This piece is the hinged root of a robot finger's last segment and anchors the cord that closes the finger; 20 are needed a year. From the hinge axis, x toward the fingertip and z toward the finger's back: the fork behind it is 6.8 mm wide inside, its slot ends at x = −7.3, and its cheeks end square at x = 7.3 above the axis and with a radius of 7 mm below; a 3.95 mm pin, its flat 1.5 mm off centre and facing 45° up and back, must turn with the piece and carries a spring 3.5 mm wide, whose leg presses up at z = 2.7; the next length, 14.6 mm wide, is joined at x = 10.5. The 0.5 mm cord arrives at z = −3.2 and pulls 11 N through 90° of travel, the sole lies at z = −6.6, a 6 mm sensor strip reaches back to x = 7.5 at z = −2.3, and its 0.8 mm lead crosses the hinge at z = 4.2.

A tongue 6.2 mm wide turns in the fork with 0.3 mm on each side. A 4 mm slot in it takes spring, cord and lead, and leaves two 1.1 mm walls with D-shaped holes for the pin. The cord's 11 N press on them with 11 / (2 × 1.1 × 3.95) = 1.3 MPa.

The full width begins at x = 7.3. Its shoulders meet the cheeks' square ends and stop the finger when it is straight; below the axis the rounded cheeks let it fold.

The cord bends over an edge of 1.5 mm radius, runs along the duct's floor and turns down a 1.2 mm hole at x = 8.5. Its knot sits in a 2 mm recess in the sole, at about 5.5 MPa. The duct's roof has a seat for the spring's leg and a groove for the lead, and a flat slot takes the sensor strip.

Filament-printed PLA makes these passages without tools. Two 2 mm pegs locate the next length for gluing.

The part in FreeCAD (millimetres):

```python
"""Finger end pivot."""

import math
import FreeCAD as App
import Part
from FreeCAD import Vector

BOTH = (-1, 1)
X = Vector(1, 0, 0)
Y = Vector(0, 1, 0)
Z = Vector(0, 0, 1)
wide, high, corner, knuckle = 14.6, 15.4, 5.5, 7
DUCT_MOUTH, LIP_R = 3.8, 1.5  # where the tendon enters the tongue, and the radius of the edge that it bends over
GAP = 0.3
TONGUE = 3.1
TONGUE_EDGE = 0.5
DUCT_Y = (-2, 2)
DUCT_Z = (-3.5, 2.7)
LEAD_GROOVE, LEAD_ROOF, LEG_RIB = 0.6, 5.2, 0.6  # half the width of the leads' groove over the duct, its height, and the ribs that seat the spring's legs
KNOT_AHEAD = 1.5  # the tendon's knot, ahead of the last knuckle's radius
PEG_D, PEG_LONG, PEG_Y = 2, 1.4, 4.8
SHAFT_FLAT = 1.5
SHAFT_D = 3.95
FLAT_TURN = 45  # degrees by which the flat of the hinge's pin is turned back from facing straight up
seams = (10.5, 14, 19.5)
sole, pad_flat = -6.6, 23
SENSOR_Z = (-2.3, -2)
SENSOR_TAIL = (12, 6)  # FSR 400 Short: its length from the middle of the head, and its width


def about(half):
    return -half, half


def block(xs, ys, zs):
    """A rectangular pad or pocket."""
    return Part.makeBox(xs[1] - xs[0], ys[1] - ys[0], zs[1] - zs[0], Vector(xs[0], ys[0], zs[0]))


def bore(start, along, d, deep):
    return Part.makeCylinder(d / 2, deep, Vector(*start), along)


def prism(points, along):
    """A polygon, extruded along a vector."""
    return Part.Face(Part.makePolygon(points + points[:1])).extrude(along)


def d_hole(ys, d=SHAFT_D):
    """A D-shaped hole along Y for the hinge's pin. It has the pin's own size, for a push fit."""
    half = math.sqrt((d / 2) ** 2 - SHAFT_FLAT ** 2)
    a, b = Vector(-half, ys[0], SHAFT_FLAT), Vector(half, ys[0], SHAFT_FLAT)
    arc = Part.Arc(a, Vector(0, ys[0], -d / 2), b).toShape()
    outline = Part.Wire([arc, Part.LineSegment(b, a).toShape()])
    return Part.Face(outline).extrude(Y * (ys[1] - ys[0]))


def digit_bar(start, end):
    bar = block((start, end), about(wide / 2), about(high / 2))
    return bar.makeFillet(corner, [e for e in bar.Edges if e.BoundBox.XLength > 1])


def round_off(r, ys):
    """Rounds the palm side of a hinge, behind its axis."""
    pin = Part.makeCylinder(r, ys[1] - ys[0], Vector(0, ys[0], 0), Y)
    return block((-2 * r, 0), ys, (-2 * r, 0)).cut(pin)


def duct_cut(xs):
    """The tendon runs on its floor, the springs' legs lie in the two seats of its roof, and the sensors' leads in the groove between them."""
    (floor, roof), seat = DUCT_Z, LEAD_GROOVE + LEG_RIB
    half = [(DUCT_Y[1], floor), (DUCT_Y[1], roof), (seat, roof), (seat, roof - LEG_RIB), (LEAD_GROOVE, roof - LEG_RIB), (LEAD_GROOVE, LEAD_ROOF)]
    points = half + [(-y, z) for y, z in reversed(half)]
    return prism([Vector(xs[0], y, z) for y, z in points], X * (xs[1] - xs[0]))


def tendon_lip(x):
    """Rounds the edge at which a duct's floor ends, facing the wrist."""
    at = App.Placement(Vector(x + LIP_R, 0, DUCT_Z[0] - LIP_R), App.Rotation(X, 180))
    return round_off(LIP_R, DUCT_Y).transformed(at.toMatrix())


def hinge_tongue(part):
    """The near end of a segment: it lies in the fork before it, and holds the spring."""
    r = knuckle
    for side in BOTH:
        points = [(-r - 0.2, side * (TONGUE - TONGUE_EDGE - 0.2)), (TONGUE_EDGE - r, side * TONGUE), (r + GAP, side * TONGUE), (r + GAP, side * wide), (-r - 0.2, side * wide)]
        part = part.cut(prism([Vector(x, y, -high) for x, y in points], Z * (2 * high)))
    part = part.cut(round_off(r, about(wide)))
    part = part.cut(block((0, r + GAP), about(wide), (-high, -r)))
    part = part.cut(block((-2 * r, DUCT_MOUTH), DUCT_Y, (-high, LEAD_ROOF)))
    part = part.cut(tendon_lip(DUCT_MOUTH))
    return part.cut(d_hole(about(TONGUE)).rotated(Vector(0, 0, 0), Y, -FLAT_TURN))


middle = seams[2]
peg_z = 1.2

part = hinge_tongue(digit_bar(-knuckle, seams[0]))
part = part.cut(block((knuckle - 2, pad_flat), about(15), (sole - 8, sole)))
part = part.cut(duct_cut((0, seams[0])))
part = part.cut(block((middle - SENSOR_TAIL[0] - 0.5, middle), about(SENSOR_TAIL[1] / 2 + 0.3), (SENSOR_Z[0] - 0.4, SENSOR_Z[1])))
knot = knuckle + KNOT_AHEAD
part = part.cut(bore((knot, 0, 0), -Z, 1.2, 12))
part = part.cut(bore((knot, 0, sole), Z, 2, 1.3))  # the tendon's knot lies here, behind the pad

for side in BOTH:
    part = part.fuse(Part.makeCone(PEG_D / 2, PEG_D / 2 - 0.15, PEG_LONG, Vector(seams[0], side * PEG_Y, peg_z), X))

result = part.removeSplitter()
Part.show(result)
```
